- Joins a robot's lift carriage to two blocks on one upright rail.
- Datum: rail centreline; height 0 at the carriage's underside.
- Carriage: flat rear face, 40 mm high; M6 threads, 15 mm deep, 37 mm to each side at heights 10 and 30.
- Rail blocks: 42 mm wide, 48 mm high, centred at heights -20 and 32; each has two M5 threads, 7 mm deep, 16 mm to each side.
- Gap between carriage and blocks: 12 mm.
- Load: up to 240 N m tipping the carriage fore and aft.
- Room: at the ends of travel, parts higher than 48 mm strike the tower's top. Parts below -20 mm enter a slot 80 mm wide; nothing may go below -50 mm.
- Dry, enclosed, 0 to 45 °C.
- 200 a year.

The 240 N m reach the blocks as a pair of forces 52 mm apart, 4.6 kN each. The plate must therefore lie flat on both sides, and I mill it from 6061 in the vise, then turn it over and face it to the 12 mm gap.

The two screw sets go in from opposite faces. The M5 heads sit 5.5 mm deep on the carriage side, so the carriage lies flat over them. The M6 screws go in from the rail side, beside the blocks, where a key still reaches them. The plate is first screwed to the blocks, then to the carriage.

Beside the carriage it is 92 mm wide, enough for the M6 heads. Below height 0 it tapers to 44 mm at -30. At -20 it is 60 mm wide and enters the 80 mm slot freely. It ends at 45 mm above.

The model, in build123d:

```python
"""Slider plate, lying flat: X runs across the rail from its centreline, Y is the height over the carriage's underside, and the top face goes to the carriage."""

import math
from typing import NamedTuple
from build123d import *

TOWER_REAR = 182
BACK_T = 20
BACK_X = TOWER_REAR - BACK_T
SLIDER_T, SLIDER_W, SLIDER_Z, RAIL_BLOCKS_Z = 12, (44, 92), (-30, 45), (-20, 32)  # from the carriage's underside
RAIL_SINK = 2
BLOCK_H = 28
CARRIAGE_REAR = BACK_X + RAIL_SINK - BLOCK_H - SLIDER_T
PITCH = {3: 0.5, 4: 0.7, 5: 0.8, 6: 1, 8: 1.25, 10: 1.5}
TAP_DRILL = {3: 2.5, 4: 3.3, 5: 4.2, 6: 5, 8: 6.8, 10: 8.5}
CLEARANCE = {3: 3.4, 4: 4.5, 5: 5.5, 6: 6.6, 8: 9, 10: 11}
COUNTERBORE = {4: 8, 5: 10, 6: 11, 8: 14, 10: 18}
COUNTERSINK = 2.24  # ISO 10642: head over thread
DRILL_POINT, LEAD_IN = 140, 0.5
RING_LEAD, RING_LEAD_ANGLE = 2, 20  # ISO 3601-2: the lead-in of a bore that an O-ring enters
UP = (0, 0, 1)
DOWN = (0, 0, -1)
REAR = (1, 0, 0)


class Holes(NamedTuple):
    """Like holes that start at spots on a face that looks along out.

    kind: plain, drilled (blind, ending in the drill's point), screw (clearance for thread d, counterbored by sink), countersunk, tap, ream,
    seat (a flat-bottomed H7 bore with a lead-in) or recess (a flat-bottomed bore that fits nothing). A sealed seat takes an O-ring.
    """
    kind: str
    spots: list
    out: tuple
    d: float
    depth: float
    through: bool = False
    sink: float = 0
    fine: float = 0
    sealed: bool = False

    @property
    def pitch(self):
        return self.fine or PITCH[self.d]

    @property
    def drill_d(self):
        if self.kind == "tap":
            return self.d - self.fine if self.fine else TAP_DRILL[self.d]
        if self.kind == "ream":
            return self.d - 0.2
        return CLEARANCE[self.d] if self.kind in ("screw", "countersunk") else self.d

    @property
    def drill_depth(self):
        return self.depth + 3 * self.pitch if self.kind == "tap" and not self.through else self.depth

    def section(self):
        """Radius and depth of each corner, from the mouth down."""
        r, core = self.d / 2, self.drill_d / 2
        if self.kind == "countersunk":
            rim = COUNTERSINK * r + 0.05
            return [(rim, 0), (core, rim - core), (core, self.depth), (0, self.depth)]
        if self.kind == "screw":
            wide = COUNTERBORE[self.d] / 2 if self.sink else core
            return [(wide, 0), *([(wide, self.sink), (core, self.sink)] if self.sink else []), (core, self.depth), (0, self.depth)]
        mouth = [(r + LEAD_IN, 0), (r, LEAD_IN)] if self.kind in ("seat", "ream") else [(r, 0)]
        if self.sealed:
            mouth = [(r + RING_LEAD * math.tan(math.radians(RING_LEAD_ANGLE)), 0), (r, RING_LEAD)]
        if self.through or self.kind in ("seat", "recess", "plain"):
            return [*mouth, (r, self.depth), (0, self.depth)]
        point = core / math.tan(math.radians(DRILL_POINT / 2))
        step = [(core, self.depth)] if core < r else []
        run_out = [(core, self.drill_depth)] if self.kind == "tap" else []
        return [*mouth, (r, self.depth), *step, *run_out, (0, self.drill_depth + point)]

    def places(self, raised=0):
        """Where a screw's head bears in each hole."""
        return [Location(Plane(Vector(p) + Vector(self.out) * (raised - self.sink), z_dir=self.out)) for p in self.spots]

    def threads(self):
        return [{"male": False, "d": self.d, "pitch": self.pitch, "from": list(p), "to": list(Vector(p) - Vector(self.out) * self.depth)} for p in self.spots]


def pair(x, y, z):
    return [(x, -y, z), (x, y, z)]


def half_section(points):
    with BuildSketch(Plane.XZ) as sketch:
        with BuildLine():
            Polyline(*points, close=True)
        make_face()
    return sketch.sketch


def drill(*sets):
    """Cuts holes out of the part being built."""
    for holes in sets:
        corners = [(r, -depth) for r, depth in holes.section()]
        clear = 0.5 if holes.kind != "recess" else 0
        mouth = [(0, clear), (corners[0][0], clear)] if clear else [(0, 0)]
        tool = Solid.revolve(half_section(mouth + corners).face(), 360, Axis.Z)
        add([tool.moved(Location(Plane(p, z_dir=holes.out))) for p in holes.spots], mode=Mode.SUBTRACT)


def both(width):
    return -width / 2, width / 2


def flat(spots, z):
    return [(x, y, z) for x, y in spots]


BLOCK_SCREWS = 32
CARRIAGE_REAR_TAPS = Holes("tap", [p for z in (10, 30) for p in pair(CARRIAGE_REAR, 37, z)], REAR, 6, 15)
BLOCK_SPOTS = [(u, v) for u in both(BLOCK_SCREWS) for v in RAIL_BLOCKS_Z]
SLIDER_BLOCK_BOLTS = Holes("screw", flat(BLOCK_SPOTS, SLIDER_T), UP, 5, SLIDER_T, True, 5.5)
SLIDER_BOLTS = Holes("screw", [(y, z, 0) for _, y, z in CARRIAGE_REAR_TAPS.spots], DOWN, 6, SLIDER_T, True)


def slider_plan():
    side = [(SLIDER_W[0] / 2, SLIDER_Z[0]), (SLIDER_W[1] / 2, 0), (SLIDER_W[1] / 2, SLIDER_Z[1])]
    with BuildSketch() as sketch:
        Polygon(*side, *[(-x, y) for x, y in side[::-1]], align=None)
        fillet(sketch.vertices(), 5)
    return sketch.sketch


with BuildPart() as part:
    extrude(slider_plan(), SLIDER_T)
    drill(SLIDER_BLOCK_BOLTS, SLIDER_BOLTS)

result = part.part
```
